- Turns in an outrunner's two bearings and ties bell and propeller together.
- Heights are from the motor's mounting face.
- Bearings: 6 mm bore. The lower's underside is at 3.5 mm, the upper's top at 24 mm. Their inner rings are 8.2 mm across outside.
- An O-ring, 0.8 mm high as fitted, lies under the lower bearing, then a washer and an M3 screw.
- Bell hub: 6.5 mm bore, from 28.5 to 35 mm.
- On the hub sit a propeller with a 6.05 mm bore, 14 mm high, a 3 mm washer and an M6 locknut up to 8 mm high, tightened to 2.5 N m.
- The bell must come off by hand once the M3 screw is out.
- 52 N upward at 10,500 rpm; unsealed, outdoors.
- 8,000 a year.

Running fit, press fit and thread all lie on one 57.3 mm axis. The shaft is turned and threaded soft in stainless steel 420, hardened, then ground on the journal and hub seat. The steel suits an unsealed motor.

The journal is ground to between 5.986 and 5.991 mm. A 6 mm bearing's bore can be as small as 5.992 mm, so the journal slides through both bearings and the bell pulls off by hand. An 8 mm collar rests on the upper bearing. It is smaller than the 8.2 mm inner ring and so touches nothing that stands still. A grinding wheel can't cut a sharp corner between journal and collar. The radius it leaves could hold the collar off the bearing, whose bore edge clears only about 0.15 mm. So the journal has a relief groove against the collar, 0.5 mm wide and 5.8 mm across, where the wheel runs out. The groove's own corner has a radius of 0.1 mm, which clears the bearing. Above the collar, a 0.3 mm chamfer in the hub's bore makes room for the radius at the hub seat.

Above the collar, a 6.53 mm seat presses into the bell's 6.5 mm hub. It ends 0.5 mm below the hub's face, so the nut clamps the propeller on the hub and not on a step of the shaft. At 2.5 N m over the locknut's own drag, the nut pulls about 2.5 / (0.2 × 0.006) = 2,100 N. A wrench set to 2.5 N m in all gives less, so the drag is measured first and added.

The 6 mm top ends at 60 mm, flush with the tallest nut. The foot, at 2.7 mm, is drilled for the M3 screw that carries the thrust.

The model, in CadQuery:

```python
"""Motor shaft."""

import cadquery as cq

PROP_SEAT_Z = 35
CAP_ROOF_Z = 28.5
BEARING_BORE = 6
TUBE_TOP = 24
LOWER_BEARING_Z = 3.5
SHAFT_D, SHAFT_TOP, COLLAR_D, HUB_BORE, HUB_PRESS = 6, 60, 8, 6.5, 0.03
JOURNAL_D = BEARING_BORE - 0.009  # upper limit: the shaft slides through both bearings, so the bell drops in and pulls off by hand
RELIEF_W, RELIEF_D = 0.5, 5.8  # groove against the collar, where the grinding wheel runs out
RETAINER_THREAD, RETAINER_DRILL = 6.5, 9
O_RING_FITTED = 0.8
SHAFT_FOOT = LOWER_BEARING_Z - O_RING_FITTED

SHAFT_SEAT_TOP = PROP_SEAT_Z - 0.5

r, journal, collar, seat, foot = SHAFT_D / 2, JOURNAL_D / 2, COLLAR_D / 2, (HUB_BORE + HUB_PRESS) / 2, SHAFT_FOOT
shaft = (
    cq.Workplane("XZ")
    .polyline([(0, foot + RETAINER_DRILL), (1.25, foot + RETAINER_DRILL - 0.75), (1.25, foot + RETAINER_THREAD), (1.5, foot + RETAINER_THREAD), (1.5, foot),
               (journal - 0.3, foot), (journal, foot + 0.3), (journal, TUBE_TOP - RELIEF_W), (RELIEF_D / 2, TUBE_TOP - RELIEF_W + 0.1)])
    .lineTo(RELIEF_D / 2, TUBE_TOP - 0.1)
    .tangentArcPoint((0.1, 0.1), relative=True)
    .polyline([(collar, TUBE_TOP), (collar, CAP_ROOF_Z), (seat, CAP_ROOF_Z),
               (seat, SHAFT_SEAT_TOP - 0.5), (r, SHAFT_SEAT_TOP), (r, SHAFT_TOP - 0.6), (r - 0.6, SHAFT_TOP), (1.2, SHAFT_TOP), (0, SHAFT_TOP - 2.08)],
              includeCurrent=True)
    .close()
    .revolve(360, (0, 0), (0, 1))
)

result = shaft
```
